This is the pivot pin of a robot finger joint. An outer link grips it end to end between two cheeks that are 6 mm apart and 0.8 mm thick, by an M1.6 screw 3 mm long through each cheek. An inner link of aluminium 5052-H32 swings on it; its cheeks are also 0.8 mm thick, measure 5.6 mm over their outer faces and have holes reamed to 3 mm. The inner link must stay free when the screws are tight, and the fitter needs some way to stop the pin from turning while driving them. A nylon strap slides past the middle of the pin. A blocked finger loads the joint with 83 N across the pin. It runs dry, indoors. Each hand has 14 joints, so the yearly need is 7,000.

Two screws pull the outer link's cheeks onto the ends, so the pin's length sets the joint's freedom: at 5.9 mm it slips between cheeks 6 mm apart, and leaves the inner link 0.3 mm of end float. Its diameter is 2.95 mm, for 0.05 mm of play in the reamed holes.

Brass C360 turns and taps cleanly, which counts at 7,000 a year, and it runs dry against the link. The M1.6 thread goes right through; each screw uses 2.2 mm of it, so their points do not meet.

Only the two ends carry the link. Between them a waist, 2.8 mm in diameter and 2.8 mm long, is knurled so that pliers can hold the pin, and being smaller it keeps the knurl below the running surfaces. The 2.8 mm is the finished size over the crests: rolling a knurl of 0.5 mm pitch adds about 0.25 mm to the diameter, so the waist is first turned to 2.55 mm. Turned to 2.8 mm, it would grow to 3.05 mm and not pass through the reamed holes. Each cheek bears on about 0.65 mm of length: 83 / (2 × 0.65 × 2.95) = 22 MPa. Chamfers of 0.3 mm lead the pin into the holes.

CAD program (FreeCAD, mm):

```python
"""Spacer. Screwed tight between the cheeks of a wide link, while it is held by its knurl; the narrow link swings on it. Tapped M1.6 right through."""

import FreeCAD as App
import Part
from FreeCAD import Vector

LINK_SHEET = 0.8
NARROW_HOLE = 3  # pivot hole; its holes are reamed in line
WIDE_WIDTH = 7.6  # over the cheeks
SPACER_D, SPACER_CHAMFER = NARROW_HOLE - 0.05, 0.3
SPACER_L = WIDE_WIDTH - 2 * LINK_SHEET - 0.1  # the wide link slides over it and is drawn tight; the narrow one keeps 0.3 of end float
WAIST_D, WAIST_L, WAIST_RAMP = 2.8, 2.8, 0.3  # the diameter is over the crests of its knurl, which stay under the journals; it is rolled in on the lathe and drawn plain

# half section, from the bore outwards
profile = [
    (1.6 / 2, -SPACER_L / 2),
    (1.6 / 2, SPACER_L / 2),
    (SPACER_D / 2 - SPACER_CHAMFER, SPACER_L / 2),
    (SPACER_D / 2, SPACER_L / 2 - SPACER_CHAMFER),
    (SPACER_D / 2, WAIST_L / 2 + WAIST_RAMP),
    (WAIST_D / 2, WAIST_L / 2),
    (WAIST_D / 2, -WAIST_L / 2),
    (SPACER_D / 2, -WAIST_L / 2 - WAIST_RAMP),
    (SPACER_D / 2, -SPACER_L / 2 + SPACER_CHAMFER),
    (SPACER_D / 2 - SPACER_CHAMFER, -SPACER_L / 2),
]
points = [Vector(r, 0, z) for r, z in profile]
section = Part.Face(Part.makePolygon(points + points[:1]))
spacer = section.revolve(Vector(0, 0, 0), Vector(0, 0, 1), 360)

result = spacer
Part.show(result)
```
